A QSFP+ plug's shell needs its upper half, closing at z 5.25 on a base (x from the tip, z from the underside) with four 1.6 mm holes at x 9.3, y ±7.2 and x 67, y ±6, and a lip 0.8 mm high, 15.3 wide from x 19.75 to 29.75, 13.5 to x 53.35 and 7.7 to x 57.95. It is 18.35 mm wide, with its top at z 8.5 in the cage, to x 52.4, and 11.5 free behind. Inside lie a 16.4 x 1.0 mm card on the seam, solder joints to z 7.55, a 7.8 mm ferrule ending at x 63 pulling back with 125 N, the cable's 6.8 mm shield band, clamped at x 63 to 65, a boot flange 10.4 mm wide and 8.4 high at x 68.4 to 69.9, all centred on the seam, and a strip slider to z 6.9 whose lugs, ending at x 56, y 6.7 to 7.55, must stop after 1.9 mm. From the lugs, fingers at y 4.7 to 6.7, reaching back to x 57, hang down through the seam. The cage's flaps catch shoulders in the plug's sides at x 33.8. Yearly need: 200,000.

The cover is cast in zinc by the hot-chamber process and nickel plated, because its walls are only 0.6 to 0.7 mm thick beside the slider and over the boot flange. The die parts at the upper ledge of the side recesses, z 7.1, and the recesses open to the seam, so there are no slides.

A roof of 0.8 mm puts the ceiling at z 7.7, 0.15 mm above the solder joints. Behind the cage the boot flange's pocket reaches z 9.45, so the block rises to 10.1. The ferrule bears on this half of the saddle as well as on the base's.

The hollows fit round the base's lip with 0.05 mm of play, which locates the halves. A rebate 1.1 mm deep keeps the card captive with 0.1 mm of float. Windows ending at x 57.9 stop the slider's lugs. Rivet heads sink into seats 0.5 mm deep, so nothing stands proud in the cage, and a recess 0.15 mm deep takes labels.

The model, in CadQuery:

```python
"""Cover."""

import cadquery as cq

WIDTH, HEIGHT, INSERTED = 18.35, 8.5, 52.4
STOP_X = 4.2
LATCH_X = STOP_X + 29.6  # shoulders for the cage's flaps
CARD_W = 16.4
CARD_T = 1
SEAM = HEIGHT - 2.25 - CARD_T  # the card lies on the seam, and the cable's axis in it
LENGTH, NOSE_X = 71.4, 7.3
BLOCK_TOP = 10.1
BLOCK_CHAMFER = 0.8
LOW_LEDGE, HIGH_LEDGE = 1.4, 7.1  # edges of the side recesses; each die parts at its ledge
SHORT_LIP_X, SHORT_LIP_W, SHORT_LIP_T = 1.2, 14.6, 0.65
PANEL, PANEL_W, SHALLOW = (21.7, 49), 16, 0.15  # label recess
RECESS, TIP_POCKET_X = 1.45, 30.5
RUN_OFF, RUN_OFF_L = 0.35, 0.7  # bevel on each shoulder, which a lifted flap rides over
EDGE_R, CORNER_R, PLAY = 0.3, 0.5, 0.1
DRAFT, CORE_DRAFT = 0.5, 3
WALL, ROOF, END_WALL = 1, 0.8, 1.5
ROOM_W, FAN_ROOM_W, THROAT_W = 14, 13.6, 7.8
THROAT_X = 53.4
SADDLE = (63, 65)
CARD_PLAY = 0.3
BOSS_D, BOSS_FOOT_D = 3, 4.2
LAP = (19.7, 29.8)
LAP_T = 0.7
LAP_H = 0.8
NOSE_RIVET, REAR_RIVET = (9.3, 7.2), (67, 6)
RIVET_D = 1.5
HEAD_H = 0.5
SEAT_D = 2.7
SHEET, BEND_R, STROKE, SLIDE_PLAY = 0.5, 0.5, 1.9, 0.2
TIP_H = 2.8
ARM_Z = (LOW_LEDGE + HIGH_LEDGE) / 2
FLANGE_X = 41
FLANGE_Y = 7.55
NOTCH_W = 0.6
LUG = (54.3, 56)
FINGER_X = LUG[1] + BEND_R + SHEET / 2
SPRING_D = 2
POCKET_W = SPRING_D + 2 * PLAY
SPRING_X = FINGER_X + SHEET / 2
SPRING_Y = 5.7
NECK_D, COLLAR_W, COLLAR_L = 8.4, 10.4, 1.5
JACKET_X = 58
SADDLE_D, FERRULE_D = 6.8, 7.8  # the ferrule bears on the saddle's face and takes the cable's pull
TAIL_X = 18.5
COMB = (27.2, 29.8)


def plan(x0, x1, width, z, r=0, y=0):
    """A rectangle at height z on the centre line, or a pair of them at +y and -y."""
    level = cq.Workplane("XY", origin=((x0 + x1) / 2, 0, z))
    if r:
        return level.placeSketch(cq.Sketch().rect(x1 - x0, width).vertices().fillet(r))
    return level.pushPoints([(0, side) for side in sorted({y, -y})]).rect(x1 - x0, width)


def spots(x, y, d, z):
    """A pair of circles at height z."""
    return cq.Workplane("XY", origin=(0, 0, z)).pushPoints([(x, y), (x, -y)]).circle(d / 2)


def disc(x, d, z=SEAM):
    """A circle round the cable's axis."""
    return cq.Workplane("YZ", origin=(x, 0, z)).circle(d / 2)


def room(x0, x1, width, z):
    """A cored hollow to height z, from the cover's seam, clear of the nose rivets' bosses."""
    return (
        plan(x0, x1, width, SEAM, 2 * CORNER_R)
        .extrude(z - SEAM, taper=CORE_DRAFT)
        .faces(">Z")
        .edges()
        .fillet(CORNER_R)
        .cut(spots(*NOSE_RIVET, BOSS_D, SEAM).extrude(z - SEAM, taper=-CORE_DRAFT))
        .cut(spots(*NOSE_RIVET, BOSS_FOOT_D, z).extrude(-WALL, taper=45))
    )


def passages():
    """Round the cable: room for the ferrule, saddle for the band, pocket and neck for the boot."""
    collar_end = LENGTH - END_WALL + PLAY
    collar = (
        cq.Workplane("YZ", origin=(collar_end, 0, SEAM))
        .slot2D(COLLAR_W + 2 * PLAY, NECK_D)
        .extrude(-COLLAR_L - 2 * PLAY)
    )
    return (
        disc(SADDLE[0], FERRULE_D + 2 * PLAY)
        .extrude(JACKET_X - SADDLE[0])
        .union(disc(SADDLE[0], SADDLE_D).extrude(SADDLE[1] - SADDLE[0]))
        .union(disc(SADDLE[1], FERRULE_D).extrude(collar_end - SADDLE[1]))
        .union(collar)
        .union(disc(LENGTH, NECK_D).extrude(-END_WALL))
    )


def track_relief(z):
    """The nose wall stands clear of all the card's tracks; only the card's bare edges are held."""
    return (
        plan(NOSE_X, NOSE_X + 2 * WALL, ROOM_W, z)
        .extrude(SHALLOW)
        .cut(spots(*NOSE_RIVET, BOSS_D, z).extrude(SHALLOW))
    )


def side_recesses(ledge):
    """Room for the slider's arms and their tips, from a ledge to the seam."""
    tip_z = ARM_Z + TIP_H / 2 + SLIDE_PLAY
    bevel = (
        cq.Workplane("XY", origin=(LATCH_X, WIDTH / 2, SEAM))
        .polyline([(-2 * RUN_OFF_L, RUN_OFF), (RUN_OFF_L, -2 * RUN_OFF), (RUN_OFF_L, RUN_OFF)])
        .close()
        .extrude(ledge - SEAM, taper=DRAFT)
    )
    return (
        bevel.mirror("XZ", (0, 0, 0), union=True)
        .union(plan(LATCH_X, LENGTH + 1, 2 * RECESS, SEAM, y=WIDTH / 2).extrude(ledge - SEAM, taper=DRAFT))
        .union(plan(TIP_POCKET_X, LATCH_X + 1, 2 * RECESS, SEAM, y=WIDTH / 2).extrude(tip_z - SEAM, taper=DRAFT))
    )


# body, rear block and short lip
cover = (
    plan(NOSE_X, LENGTH, WIDTH, HIGH_LEDGE)
    .extrude(HEIGHT - HIGH_LEDGE, taper=DRAFT)
    .union(plan(INSERTED, LENGTH, WIDTH, HIGH_LEDGE).extrude(BLOCK_TOP - HIGH_LEDGE, taper=DRAFT))
)
cover = cover.faces(">Z").edges("<X").chamfer(BLOCK_CHAMFER)
cover = cover.faces("+Z").edges("|X").fillet(EDGE_R)
cover = (
    cover.union(plan(NOSE_X, LENGTH, WIDTH, HIGH_LEDGE).extrude(SEAM - HIGH_LEDGE, taper=DRAFT))
    .union(plan(SHORT_LIP_X, NOSE_X + 1, SHORT_LIP_W, HEIGHT, CORNER_R).extrude(-SHORT_LIP_T))
    .cut(plan(*PANEL, PANEL_W, HEIGHT, CORNER_R).extrude(-SHALLOW))
    .cut(side_recesses(HIGH_LEDGE))
)

# the recesses are deeper along the slider's flanges
cover = cover.cut(
    plan(FLANGE_X - NOTCH_W, LENGTH + 1, 2 * RECESS, SEAM, y=FLANGE_Y - PLAY + RECESS)
    .extrude(HIGH_LEDGE - SEAM, taper=DRAFT)
)

# rebate that keeps the card's edges captive, and the nose rivets' bosses
cover = (
    cover.cut(plan(0, TAIL_X + CORNER_R, CARD_W + CARD_PLAY, SEAM).extrude(CARD_T + PLAY))
    .union(spots(*NOSE_RIVET, BOSS_D, SEAM).extrude(CARD_T + PLAY))
    .cut(track_relief(SEAM + CARD_T + PLAY))
)

# hollows for the base's lip, and for card, pairs and boot
cover = (
    cover.cut(plan(*LAP, ROOM_W + 2 * LAP_T, SEAM, EDGE_R).extrude(LAP_H + PLAY, taper=CORE_DRAFT))
    .cut(room(NOSE_X + WALL, COMB[0], ROOM_W, HEIGHT - ROOF))
    .cut(room(LAP[0], THROAT_X, FAN_ROOM_W, HEIGHT - ROOF))
    .cut(room(THROAT_X - 3 * WALL, SADDLE[0], THROAT_W, HEIGHT - ROOF))
    .cut(room(THROAT_X + WALL, SADDLE[0], THROAT_W, BLOCK_TOP - WALL))
    .cut(passages())
)

# room for the slider's fingers, and windows whose rear end stops its lugs
front = LUG[0] - SLIDE_PLAY
cover = cover.cut(
    plan(front, SPRING_X + STROKE + SLIDE_PLAY, POCKET_W, SEAM, y=SPRING_Y).extrude(HIGH_LEDGE - SEAM)
).cut(
    plan(front, LUG[1] + STROKE, POCKET_W, SEAM, y=SPRING_Y + POCKET_W / 2).extrude(HIGH_LEDGE - SEAM)
)
for rivet, top in (NOSE_RIVET, HEIGHT), (REAR_RIVET, BLOCK_TOP):
    cover = cover.cut(spots(*rivet, RIVET_D + PLAY, top).extrude(SEAM - top))
    cover = cover.cut(spots(*rivet, SEAT_D, top).extrude(-HEAD_H))

result = cover
```
